This skin forms the upper half of a survey aircraft's port outer wing, 1,763 mm long, and is glued to a lower skin on the chord plane. Measured from a root datum on that plane, the leading edge runs from −18 to +9 mm and the trailing edge from 428 to 261 mm; root fillets add 24 mm ahead and 36 mm behind, fading out over 70 mm. The section is 62 mm thick at the root and 33 mm at the tip, with 2.5% camber. Ribs stand at most 230 mm apart, and those beyond 153 mm slide along the spar. An ASA strip, 0.8 mm thick and 18 mm deep, laps the nose seam from inside, from 77 to 1,748 mm out. A 786 mm aileron is centred 1,334 mm out, hinged 55 mm ahead of the trailing edge, with a 7.5 mm nose radius; at each end come 0.5 mm of play and an 8 mm hinge block. A 6 mm plywood strip, glued to both skins, closes the wing 10 mm ahead of the hinge line. Suction reaches about 1 kPa, and the skin 50 °C. Fifty are needed a year.

The skin only has to hold its shape between ribs, so it can be thin. I choose 0.8 mm ASA, which stands up to sunlight and weighs 0.8 × 1.07 = 0.86 kg/m². Vacuum forming suits a large shell at 50 a year. Parting on the chord plane lets it leave the mould in one straight pull, and gives flat lands at nose and trailing edge for glue. They are narrow, 0.8 mm at the nose and about 1.7 mm at the trailing edge, so at the nose the strip inside carries the joint.

ASA grows: 95 × 10⁻⁶ × 1,610 × 30 K = 4.6 mm beyond the last fixed rib. The sliding ribs let it, though the plywood strip glued in ahead of the aileron holds it back there.

The aileron's notch is routed after forming. It is 804 mm long, which leaves 0.7 mm outside each hinge block. Its front edge lies 9 mm ahead of the hinge line, 1.5 mm clear of the aileron's nose. The corners have a 2 mm radius, so that a crack does not start there.

The part in CadQuery (millimetres):

```python
"""Port wing top. X runs out from the aircraft's middle, so the root datum lies at X = 647.2; Y runs aft, and Z up from the chord plane."""

import math
import cadquery as cq

WING_WALL = 0.8
SEAM = 0.08
BOOM_X = 600
BOOM_W = 47
ROOT_X, TIP_X = BOOM_X + BOOM_W + 0.2, 2410
OUTER_ROWS = ((ROOT_X, -18, 428, 0.14), (TIP_X, 9, 261, 0.13))
CAMBER, BLUNT = 0.025, 0.5  # each skin is still this thick at the trailing edge
FLARE_NOSE, FLARE_TAIL, FLARE_RUN = 24, 36, 70  # root fillets in plan
FLAP_CHORD = 55
AILERON_X = (1590, 2375)
AILERON_L = 786
BLOCK_T = 8
END_PLAY = 0.5
COVE = 10


def steps(a, b, count):
    return [a + (b - a) * k / count for k in range(count + 1)]


def solve(f, a, b):
    low = f(a) > 0
    for _ in range(36):
        m = (a + b) / 2
        a, b = (m, b) if (f(m) > 0) == low else (a, m)
    return a


def outer(x):
    """The outer wing as a function of its span: leading edge, trailing edge, thickness and camber in mm."""
    (x0, le0, te0, t0), (x1, le1, te1, t1) = OUTER_ROWS
    t = (x - x0) / (x1 - x0)
    le = le0 + (le1 - le0) * t
    te = te0 + (te1 - te0) * t
    thick = t0 * (te0 - le0) * (1 - t) + t1 * (te1 - le1) * t
    grow = max(1 - (x - ROOT_X) / FLARE_RUN, 0) ** 2
    return le - grow * FLARE_NOSE, te + grow * FLARE_TAIL, thick, CAMBER * (te - le)


def foil_point(x, u, inset=0.0):
    """A point of the upper side of the section at x, of four-digit NACA thickness about a cubic camber line: u runs 0 to 1 from nose to tail; inset is square to the skin."""
    def spot(x, u):
        le, te, thick, camber = outer(x)
        s = u * u
        half = 5 * thick * (0.2969 * u - 0.126 * s - 0.3516 * s ** 2 + 0.2843 * s ** 3 - 0.1036 * s ** 4) + BLUNT * s
        return complex(le + (te - le) * s, camber * 4.2 * s * (1 - s) * (1.2 - 0.5 * s) + half)
    p = spot(x, u)
    if inset:
        along = spot(x, u + 1e-4) - spot(x, u - 1e-4)
        inward = along / abs(along) * -1j
        p += inward * inset * math.hypot(1, ((spot(x + 0.01, u) - spot(x - 0.01, u)) / 0.02 / inward).real)
    return cq.Vector(x, p.real, p.imag)


def level(p):
    return cq.Vector(p.x, p.y, 0)


def half_points(x, count, inset=0.0):
    """One side of a section, from the nose to the trailing edge; with an inset, to where it meets the chord plane again."""
    end = solve(lambda u: foil_point(x, u, inset).z, 0.6, 1) if inset else 1
    points = [foil_point(x, u, inset) for u in steps(0, end, count)]
    return [level(points[0]), *points[1:-1], level(points[-1]) if inset else points[-1]]


def bows(points):
    """Control points of the parabolas through each three points."""
    return [(a, m * 2 - (a + b) / 2, b) for a, m, b in zip(points[::2], points[1::2], points[2::2])]


def section(x, count=44):
    """The outline of a half shell at x, with a glue land along each edge."""
    skin = half_points(x, 2 * count)
    inner = half_points(x, 2 * count, WING_WALL)[::-1]
    tail = level(skin[-1])
    curves = [*bows(skin), (skin[-1], tail), (tail, inner[0]), *bows(inner), (inner[-1], skin[0])]
    return cq.Wire.assembleEdges([cq.Edge.makeBezier(list(c)) for c in curves])


def flap_notch(x0, x1, length):
    """The notch for a flap whose hinge runs beside the trailing edge."""
    a, b = (cq.Vector(x, outer(x)[1], 0) for x in (x0, x1))
    along = (b - a).normalized()
    ahead = cq.Vector(along.y, -along.x, 0)
    hinge = a + along * (length / 2 + 5) + ahead * FLAP_CHORD
    return (
        cq.Workplane(cq.Plane(hinge, along, (0, 0, 1)))
        .center(0, 50 - COVE + 1)
        .box(length + 2 * (END_PLAY + BLOCK_T + 0.7), 100, 500)
        .edges("|Z")
        .fillet(2)
    )


# The flared root, then the straight run to the tip
flare_end = ROOT_X + FLARE_RUN
root = cq.Solid.makeLoft([section(x) for x in steps(ROOT_X, flare_end, 8)])
wing = cq.Solid.makeLoft([section(flare_end), section(TIP_X)], True)

seam = cq.Workplane("XY", origin=(0, 400, 0)).box(5000, 3000, 2 * SEAM)

result = (
    cq.Workplane(obj=root)
    .union(cq.Workplane(obj=wing), clean=False, tol=1e-4)
    .cut(seam, clean=False)
    .cut(flap_notch(*AILERON_X, AILERON_L), clean=False)
)
```
